Needed: the arm that holds a stabilizer rod on a bow mount, 1,500 a year, black, light and weatherproof. Datum: where the upright pivot axis crosses the rod's axis.

- Pivot: a 15 mm peg hangs from a flat face 6.8 mm above the datum. After 4.6 mm it becomes a 60° cone, 4.4 mm long, tapped 5/16-24. The screw is 12.7 mm long, with an 11.9 × 7.9 mm head, and needs 9 mm of thread.
- Overhead: a 26 mm drum, its axis 19.8 mm up and 15.5 mm toward the rod, reaching 14 and 16 mm to either side. The arm swings 35° each way beneath it, read against a line above the pivot end.
- Rod: a loose cross-tapped nut, 15.85 mm across and 17 mm long, stays on its 5/16-24 stud and must drop in from above. A 20.6 × 2.5 mm washer on the stud must stop it lifting out until unscrewed about two turns.

The rod puts 8.4 N at 356 mm from its seat.

Most of the shape is round about the rod's axis, so the arm is turned from 6061-T6 bar, then milled from above and below and anodised black.

The top is cut to 5.8 mm above the axis, 1 mm under the drum's face. A 15.2 mm bore clears the peg's neck, and a 60° seat takes its cone before the flat faces meet. The screw's head sits in a counterbore from below, which leaves 10.1 mm of screw in the peg, over 9 mm of it full thread.

The rod face is 53.5 mm from the pivot. That places the nut's pocket far enough out for its shoulder, which leans back 30°, to swing past the drum. The pocket is 16 mm across, with its floor 8.5 mm below the axis, so the nut lines up with the stud. An 8.4 mm slot passes the stud, and a 21 mm recess, 2 mm deep, holds the washer.

A hollow between 2.5 mm walls saves about 10 g. Ticks each 5° are engraved round the pivot end.

The part in FreeCAD (millimetres):

```python
"""Socket arm. Origin where the pivot crosses the socket's axis; the rod face looks along -Y."""

from math import radians, sqrt, tan
import FreeCAD as App
import Part
from FreeCAD import Vector

SCREW_HOLE = 8.4
HEAD_BORE = 12.5
EDGE = 0.3
CONE_D = 15
CONE_ANGLE = 30
NECK_L = 4.6  # takes the cone below the arm's rim and its scale
TICK_W, TICK_DEPTH = 0.25, 0.2
ARM_TICK_STEP, ARM_TICKS, ARM_TICK_LENGTHS = 5, 8, (4, 2.5)  # round the arm's pivot end
SOCKET_D, SOCKET_ROUND, ARM_L = 25.4, 1.2, 53.5  # length from the pivot to the rod face
ARM_W, ARM_TOP, ARM_GAP = 19, 5.8, 1  # the gap stays open, so that the pivot screw wedges the cone
FLAT_L, FLAT_RUNOUT = 36.5, 6.5
RECESS_D, RECESS_DEPTH, RECESS_ROUND, MOUTH_D = 21, 2, 0.5, 14.5  # seat for the retaining washer
STUD_SLOT = 8.4  # passes the rod's 5/16-24 stud
POCKET_D, POCKET_BACK, POCKET_FLOOR = 16, 12, 8.5
SHOULDER_R, SHOULDER_ANGLE, SHOULDER_ROUND, RIM_ROUND = 14.3, 30, 1.5, 0.6
HOLLOW_W, HOLLOW_L, HOLLOW_AT, HOLLOW_DEPTH, HOLLOW_ROUND = 14, 16, 18.5, 15, 3.5
WINDOW_W, WINDOW_L = 10, 15.5  # through the hollow's floor
SEAT_BORE, SEAT_DEPTH, PIVOT_SEAT = 15.2, 3.8, 4.8
SOCKET_R = SOCKET_D / 2
POCKET_Y = POCKET_BACK - ARM_L
CONE_SLOPE = tan(radians(CONE_ANGLE))
SEAT_R = CONE_D / 2 - (ARM_GAP + SEAT_DEPTH - NECK_L) * CONE_SLOPE
END_TICKS = [(k * ARM_TICK_STEP, ARM_TICK_LENGTHS[k % 2]) for k in range(-ARM_TICKS, ARM_TICKS + 1)]
X, Y, Z = Vector(1, 0, 0), Vector(0, 1, 0), Vector(0, 0, 1)


def profile(start, *steps):
    """A face in XY. Each step holds the end of a line, or the middle and the end of an arc."""
    edges = []
    for step in steps:
        points = [Vector(x, y, 0) for x, y in (start, *step)]
        curve = Part.Arc(*points) if len(points) == 3 else Part.LineSegment(*points)
        edges.append(curve.toShape())
        start = step[-1]
    return Part.Face(Part.Wire(edges))


def groove(radius, start, length, width=TICK_W, depth=TICK_DEPTH):
    """A V along Z on the +X side of a cylinder."""
    tip = Vector(radius - depth, 0, start)
    left = Vector(radius + depth, -width, start)
    right = Vector(radius + depth, width, start)
    return Part.Face(Part.makePolygon([tip, left, right, tip])).extrude(Z * length)


half = ARM_W / 2
recess_y = RECESS_DEPTH - ARM_L
recess_mid = RECESS_ROUND * sqrt(0.5)
socket_mid = SOCKET_ROUND * sqrt(0.5)
arm = profile(
    (0, SOCKET_R),
    [(0, POCKET_Y)],
    [(MOUTH_D / 2, POCKET_Y)],
    [(MOUTH_D / 2, recess_y)],
    [(RECESS_D / 2 - RECESS_ROUND, recess_y)],
    [
        (RECESS_D / 2 - RECESS_ROUND + recess_mid, recess_y - RECESS_ROUND + recess_mid),
        (RECESS_D / 2, recess_y - RECESS_ROUND),
    ],
    [(RECESS_D / 2, RECESS_ROUND - ARM_L)],
    [
        (RECESS_D / 2 + RECESS_ROUND - recess_mid, RECESS_ROUND - ARM_L - recess_mid),
        (RECESS_D / 2 + RECESS_ROUND, -ARM_L),
    ],
    [(SOCKET_R - SOCKET_ROUND, -ARM_L)],
    [
        (SOCKET_R - SOCKET_ROUND + socket_mid, SOCKET_ROUND - ARM_L - socket_mid),
        (SOCKET_R, SOCKET_ROUND - ARM_L),
    ],
    [(SOCKET_R, SOCKET_R)],
    [(0, SOCKET_R)],
).revolve(Vector(0, 0, 0), Y, 360)

# Side flats, which run out into the socket, and the round pivot end
runout_x, runout_y = half + FLAT_RUNOUT, -FLAT_L - FLAT_RUNOUT
mid_x, mid_y = runout_x - FLAT_RUNOUT * sqrt(0.5), -FLAT_L - FLAT_RUNOUT * sqrt(0.5)
outline = profile(
    (half, 0),
    [(0, half), (-half, 0)],
    [(-half, -FLAT_L)],
    [(-mid_x, mid_y), (-runout_x, runout_y)],
    [(-runout_x, -2 * ARM_L)],
    [(runout_x, -2 * ARM_L)],
    [(runout_x, runout_y)],
    [(mid_x, mid_y), (half, -FLAT_L)],
    [(half, 0)],
)
arm = arm.common(outline.translated(Z * -SOCKET_D).extrude(Z * (2 * SOCKET_D)))

# The top is cut down to pass under the drum, and leaves a sloping shoulder round the pocket
rise = SOCKET_D - ARM_TOP
above = Part.Face(Part.makePolygon([
    Vector(SHOULDER_R, POCKET_Y, ARM_TOP),
    Vector(2 * ARM_L, POCKET_Y, ARM_TOP),
    Vector(2 * ARM_L, POCKET_Y, ARM_TOP + rise),
    Vector(SHOULDER_R - rise * tan(radians(SHOULDER_ANGLE)), POCKET_Y, ARM_TOP + rise),
    Vector(SHOULDER_R, POCKET_Y, ARM_TOP),
])).revolve(Vector(0, POCKET_Y, 0), Z, 180)
arm = arm.cut(above)
shoulder = [f for f in arm.Faces if isinstance(f.Surface, Part.Cone)][0]
arm = arm.makeFillet(SHOULDER_ROUND, [max(shoulder.Edges, key=lambda e: e.CenterOfMass.z)])

# Pocket for the barrel nut, and the slot that passes the rod's stud
pocket = Part.makeCylinder(POCKET_D / 2, SOCKET_D, Vector(0, POCKET_Y, -POCKET_FLOOR))
slot = Part.makeBox(STUD_SLOT, 2 * POCKET_BACK, SOCKET_D, Vector(-STUD_SLOT / 2, -ARM_L - POCKET_BACK, 0))
arm = arm.cut(pocket).cut(slot)
rim_reach = POCKET_D / 2 + RIM_ROUND
rim = App.BoundBox(
    -rim_reach, POCKET_Y - rim_reach, POCKET_FLOOR,
    rim_reach, POCKET_Y + rim_reach, SOCKET_D,
)
arm = arm.makeFillet(RIM_ROUND, [e for e in arm.Edges if all(rim.isInside(v.Point) for v in e.Vertexes)])

# Lightening hollow, open below
hollow = Part.makeBox(
    HOLLOW_W, HOLLOW_L, HOLLOW_DEPTH,
    Vector(-HOLLOW_W / 2, -HOLLOW_AT - HOLLOW_L / 2, ARM_TOP - HOLLOW_DEPTH),
)
upright = [e for e in hollow.Edges if abs(e.Vertexes[0].Z - e.Vertexes[1].Z) > HOLLOW_DEPTH / 2]
hollow = hollow.makeFillet(HOLLOW_ROUND, upright)
hollow_rim = App.BoundBox(
    -HOLLOW_W / 2 - EDGE, -HOLLOW_AT - HOLLOW_L / 2 - EDGE, ARM_TOP - EDGE,
    HOLLOW_W / 2 + EDGE, -HOLLOW_AT + HOLLOW_L / 2 + EDGE, ARM_TOP + EDGE,
)
arm = arm.cut(hollow)
arm = arm.makeChamfer(EDGE, [e for e in arm.Edges if hollow_rim.isInside(e.CenterOfMass)])
window_r = WINDOW_W / 2
window_back, window_front = -HOLLOW_AT - WINDOW_L / 2, -HOLLOW_AT + WINDOW_L / 2
window = profile(
    (window_r, window_back + window_r),
    [(window_r, window_front - window_r)],
    [(0, window_front), (-window_r, window_front - window_r)],
    [(-window_r, window_back + window_r)],
    [(0, window_back), (window_r, window_back + window_r)],
).extrude(Z * -SOCKET_D)
arm = arm.cut(window)

# Cone seat, and the pivot screw's hole from below
seat_z = ARM_TOP - SEAT_DEPTH
arm = arm.cut(Part.makeCylinder(SEAT_BORE / 2, SEAT_DEPTH, Vector(0, 0, seat_z)))
arm = arm.cut(Part.makeCone(SEAT_R, 0, SEAT_R / CONE_SLOPE, Vector(0, 0, seat_z), -Z))
arm = arm.cut(Part.makeCylinder(SCREW_HOLE / 2, SOCKET_D + seat_z, Vector(0, 0, -SOCKET_D)))
head_bore = Part.makeCylinder(HEAD_BORE / 2, SOCKET_D - PIVOT_SEAT, Vector(0, 0, -SOCKET_D))
arm = arm.cut(head_bore)

# Scale of the horizontal angle
for angle, length in END_TICKS:
    arm = arm.cut(groove(half, ARM_TOP - length, length).rotated(Vector(0, 0, 0), Z, 90 + angle))

result = arm
Part.show(result)
```
